This is the outer body of a hand-set elbow joint in a surgical holder arm. It turns around a fixed shaft and carries the next arm. Heights are from the underside of the shaft's flange.

- Holds two 25 × 37 × 7 ball bearings: one from 9.5 to 16.5 mm, the other from 32 to 39 mm. A spacer separates their outer rings.
- The shaft's flange, 54 mm across, ends at 7 mm and must not rub.
- The arm sits on the top face at 39 mm. It centres on 58 mm, covers the upper bearing's ring and takes six M4 screws on a 50 mm circle.
- A 5 mm pin stands up from the flange at 23 mm radius, to 12 mm height. It must stop the joint at ±100°.
- Tilting moment about 55 N m; up to 50 N m against the stop.
- Indoor, under covers. 100 a year.

The bearings set the body. Their centres are 22.5 mm apart, so 55 N m puts 55 / 0.0225 = 2.4 kN on each seat. Both sit in one 37 mm bore, which is turned in one pass and so stays in line. A 34 mm lip at the bottom carries the lower ring, and the arm closes the top.

I turn it from 6061 tube, 58 mm outside. The underside lies at 7.5 mm, 0.5 mm clear of the flange.

The stop is an arc groove, 5.4 mm wide and 5 mm deep, milled into the underside. At 50 N m the pin presses with 50 / 0.023 = 2.2 kN on 5 × 4.5 mm, or 97 MPa, which 6061-T6 stands.

The six M4 threads are 8.5 mm long. Between them and the groove nothing needs the metal, so a 44 mm waist, 12 mm high, takes off 36 g and leaves a 3.5 mm wall.

The part in build123d (millimetres):

```python
"""Swivel housing."""

import math
from typing import NamedTuple
from build123d import *

class Gear(NamedTuple):
    """A flat strain wave set, through which a small friction brake holds a swivel at any angle."""
    d: float  # the circular spline
    spline: float  # its thickness
    high: float  # from the flexspline's face to the spline's back
    cup: float  # over the flexspline's teeth
    pcd: float
    screws: int
    m: float
    boss: float  # the shaft's end, which the flexspline's boss sits over
    boss_pcd: float  # six screws and six dowels
    boss_m: float


class Swivel(NamedTuple):
    d: float  # the housing
    flange: float
    top: float  # the face on which the arm sits
    bore: float  # through the arm
    pcd: float
    screws: int
    stop: float  # the stop pin's radius
    gear: Gear
    brake: float


SIZE_17 = Gear(60, 5, 12.5, 43.4, 54, 12, 3, 23, 18.5, 2.5)
SMALL = Swivel(58, 54, 39, 35, 50, 6, 23, SIZE_17, 56)
FLANGE = 7
STOP_PIN = 5
SWIVEL_BEARINGS, SWIVEL_WAIST = (9.5, 32), (44, 14.5, 26.5)
SWIVEL_RANGE = (-100, 100)
ADD = Mode.ADD
CUT = Mode.SUBTRACT
Z = Vector(0, 0, 1)


def sin(degrees):
    return math.sin(math.radians(degrees))


def cos(degrees):
    return math.cos(math.radians(degrees))


def point(axis, a, b, h):
    """(a, b) are (y, z) for axis X, (x, z) for Y and (x, y) for Z; h lies along the axis."""
    return Vector(*{"X": (h, a, b), "Y": (a, h, b), "Z": (a, b, h)}[axis])


def outline(corners, axis="Z", h=0):
    """A face through corners (a, b) or (a, b, radius)."""
    spots, edges, ends = [point(axis, c[0], c[1], h) for c in corners], [], []
    for k, (corner, p) in enumerate(zip(corners, spots)):
        radius = corner[2] if len(corner) > 2 else 0
        u, v = (spots[k - 1] - p).normalized(), (spots[(k + 1) % len(spots)] - p).normalized()
        half = u.get_angle(v) / 2
        leg = radius * cos(half) / sin(half)
        ends.append((p + u * leg, p + (u + v).normalized() * (radius / sin(half) - radius) if radius else None, p + v * leg))
    for (a, middle, b), following in zip(ends, ends[1:] + ends[:1]):
        if middle is not None:
            edges.append(Edge.make_three_point_arc(a, middle, b))
        if (following[0] - b).length > 1e-6:
            edges.append(Edge.make_line(b, following[0]))
    return Face(Wire(edges))


def circle(pcd, count, first=0):
    return [(pcd / 2 * cos(first + 360 * k / count), pcd / 2 * sin(first + 360 * k / count)) for k in range(count)]


def turned(section, mode=ADD, at=Location()):
    """Revolves a section of corners (diameter, z) or (diameter, z, radius) about z."""
    revolve(at * outline([(c[0] / 2, *c[1:]) for c in section], "Y"), axis=Axis.Z.located(at), mode=mode)


def on(axis, h, spots):
    return [point(axis, a, b, h) for a, b in spots]


PITCH = {2: 0.4, 2.5: 0.45, 3: 0.5, 4: 0.7, 5: 0.8, 6: 1, 8: 1.25}
DRILL_POINT = 0.182  # the height of a 140 degree point over its diameter


class Bore(NamedTuple):
    at: Vector
    way: Vector  # into the metal
    d: float
    depth: float  # at the full diameter
    through: bool = True
    tap: float = 0
    thread: float = 0  # the thread's length
    sink: float = 0  # the countersink's diameter
    seat: tuple = ()  # the counterbore's diameter and depth
    ream: bool = False
    bored: bool = False


def tapped(m, spots, way, length, through=False):
    return [Bore(p, way, round(m - PITCH[m], 2), length + (0 if through else 3 * PITCH[m]), through, m, length) for p in spots]


def drill(*groups):
    """Cuts holes; threads are drawn plain, at the major diameter."""
    for h in (h for group in groups for h in group):
        section = [(h.tap, 0), (h.tap, h.thread)] if h.tap else [(h.d, 0)]
        if h.sink:
            section = [(h.sink, 0), (h.d, (h.sink - h.d) / 2)]
        if h.seat:
            section = [(h.seat[0], 0), h.seat, (h.tap or h.d, h.seat[1]), *section[1:]]
        if not (h.tap and h.through):
            section += [(h.d, h.thread)] * bool(h.tap) + [(h.d, h.depth)]
        turned([(0, 0), *section, (0, h.depth + (0 if h.through else DRILL_POINT * h.d))], CUT, Location(Plane(h.at, z_dir=h.way)))


LOW = FLANGE + 0.5
SWIVEL_HOUSING = [(34, LOW), (SMALL.d - 1, LOW), (SMALL.d, LOW + 0.5), (SMALL.d, SWIVEL_WAIST[1]), SWIVEL_WAIST[:2], SWIVEL_WAIST[::2], (SMALL.d, SWIVEL_WAIST[2]),
                  (SMALL.d, SMALL.top - 0.4), (SMALL.d - 0.8, SMALL.top), (38, SMALL.top), (37, SMALL.top - 0.5), (37, SWIVEL_BEARINGS[0]), (34, SWIVEL_BEARINGS[0])]
kind = SMALL
section = SWIVEL_HOUSING
span = SWIVEL_RANGE

with BuildPart() as housing:
    turned(section)
    with BuildSketch(Plane.XY.offset(LOW)):  # the stop pin runs in this groove
        SlotArc(Edge.make_circle(kind.stop, start_angle=span[0] + 0.5, end_angle=span[1] - 0.5), STOP_PIN + 0.4)
    extrude(amount=5, mode=CUT)
    drill(tapped(4, on("Z", max(z for _, z in section), circle(kind.pcd, kind.screws)), -Z, 8.5))

result = housing.part
```
